- Outlet half of a two-stage ejector cartridge. It slows the exhaust and holds the check flap and mixing tube.
- Datum: the housing's seat for the cartridge collar; z runs inward.
- Housing bore: 14 mm, z 0 to 8.6, sealed by an 11.5 x 1.5 O-ring. The cartridge is pushed in blind and must steer a nozzle 100 mm ahead.
- Mixing tube: 10.48 mm press spigot, shoulder at z 64; its jet leaves a 3.6 mm bore at z 46.
- Flap: rubber sleeve 10.4 mm outside, 8.8 inside, z 45 to 59. Two tongues must cover the second-stage inlets; the 4 mm slits between them end at z 56.
- A retaining plate 1.5 mm thick bears behind the collar at z -2, with a 14 mm hole and a keyway 2.4 mm wide.
- It is pulled out by hand for cleaning.
- 6,000 a year.

The passage comes first. From a 5.4 mm throat it widens to 9.6 mm over 47 mm, about 5 degrees in all, gentle enough for the flow to stay on the wall.

Acetal is moulded in a tool split along the axis, with a core pin from each end. It slides well in the bore and takes the press fit.

A cup of 10.4 mm bore holds flap and spigot. Two windows, 5 x 6.5 mm, lie under the tongues, and two small keys in the slits stop the flap from turning off them.

The O-ring groove has an 11.6 mm root in the 14 mm bore, so the cord is squeezed by 20%. Four fins and the 13.4 mm cup fill the bore during insertion and keep the cartridge straight.

The 17.6 mm collar sets the depth, and a 2 mm key in the retaining plate sets the angle. The spout narrows to 11.4 mm behind a 13.6 mm bead, which gives fingers or pliers a grip.

CAD program (OpenSCAD, mm):

```openscad
// Diffuser.

$fn = 96;
eps = 0.01;

COLLAR_D = 17.6;
COLLAR_T = 2;
SLEEVE_BORE = 14;
CUP_D = 13.4;
CUP_BORE = 10.4;
CUP_Z0 = 44;
CUP_Z1 = 64;
DIFFUSER_THROAT_D = 5.4;
DIFFUSER_EXIT_D = 9.6;
SPOUT_D = 13.6;
SPOUT_Z = -17;
DIFFUSER_RING_Z = 4.5;
GRIP_D = 11.4;
BEAD_L = 2;
KEY_Z = -5;
FIN_T = 1.4;
FIN_GUIDE_Z = 16;
FLAP_T = 0.8;
FLAP_TIP_Z = 45;
FLAP_ROOT_Z = 56;
KEY_W = 2;
KEY_H = 1;

land = SLEEVE_BORE - 0.2;

// A half section, given as [diameter, z], as [radius, z].
function half_section(outline) = [for (p = outline) [p[0] / 2, p[1]]];

// The outline points of an O-ring groove in a land of d that runs in the given bore.
function groove(d, z, width, depth, bore) =
    let (root = bore - 2 * depth)
    [[d, z - width / 2], [root, z - width / 2], [root, z + width / 2], [d, z + width / 2]];

// A round body from its half section, given as [diameter, z].
module revolved(outline) {
    rotate_extrude()
        polygon(half_section(outline));
}

module slab(x0, x1, y0, y1, z0, z1) {
    translate([x0, y0, z0])
        cube([x1 - x0, y1 - y0, z1 - z0]);
}

module body() {
    revolved([
        [DIFFUSER_EXIT_D, SPOUT_Z],
        [SPOUT_D - 1, SPOUT_Z],
        [SPOUT_D, SPOUT_Z + 0.5],
        [SPOUT_D, SPOUT_Z + BEAD_L],  // bead to pull on
        [GRIP_D, SPOUT_Z + BEAD_L],
        [GRIP_D, KEY_Z - 1.5],
        [SPOUT_D, KEY_Z],
        [SPOUT_D, -COLLAR_T],
        [COLLAR_D, -COLLAR_T],
        [COLLAR_D, 0],
        [land, 0],
        each groove(land, DIFFUSER_RING_Z, 2, 1.2, SLEEVE_BORE),
        [land, 8],
        [11, 10],
        [9, CUP_Z0 - 4],
        [CUP_D, CUP_Z0 - 1.5],
        [CUP_D, CUP_Z1],
        [CUP_BORE + 0.8, CUP_Z1],
        [CUP_BORE, CUP_Z1 - 0.7],
        [CUP_BORE, CUP_Z0],
        [DIFFUSER_THROAT_D + 1.6, CUP_Z0],
        [DIFFUSER_THROAT_D, CUP_Z0 - 2],
        [DIFFUSER_THROAT_D, 30]
    ]);
}

module fin() {
    rotate([90, 0, 0])
        linear_extrude(FIN_T, center = true)
            polygon(half_section([
                [10, 8],
                [land - 0.1, 8],
                [land - 0.1, FIN_GUIDE_Z],
                [CUP_D - 0.2, FIN_GUIDE_Z + 3],
                [CUP_D - 0.2, CUP_Z0 - 1],
                [8.4, CUP_Z0 - 1]
            ]));
}

module windows() {
    translate([0, 0, (FLAP_TIP_Z + FLAP_ROOT_Z) / 2])
        rotate([90, 0, 0])
            linear_extrude(2 * CUP_D, center = true)
                offset(r = 1.5)
                    square([5 - 2 * 1.5, 6.5 - 2 * 1.5], center = true);
}

module diffuser() {
    difference() {
        union() {
            body();
            // four fins keep the cartridge straight in its sleeve
            for (a = [0 : 90 : 270])
                rotate([0, 0, a])
                    fin();
        }
        windows();  // second-stage windows
    }
    // keys that clock the flap
    for (a = [0, 180])
        rotate([0, 0, a])
            slab(CUP_BORE / 2 - FLAP_T, CUP_BORE / 2 + 0.5, -0.6, 0.6, CUP_Z0 - eps, FLAP_ROOT_Z);
    // key in the retainer
    slab(-KEY_W / 2, KEY_W / 2, -SPOUT_D / 2 - KEY_H, 0.5 - SPOUT_D / 2, KEY_Z, -COLLAR_T + eps);
}

diffuser();
```
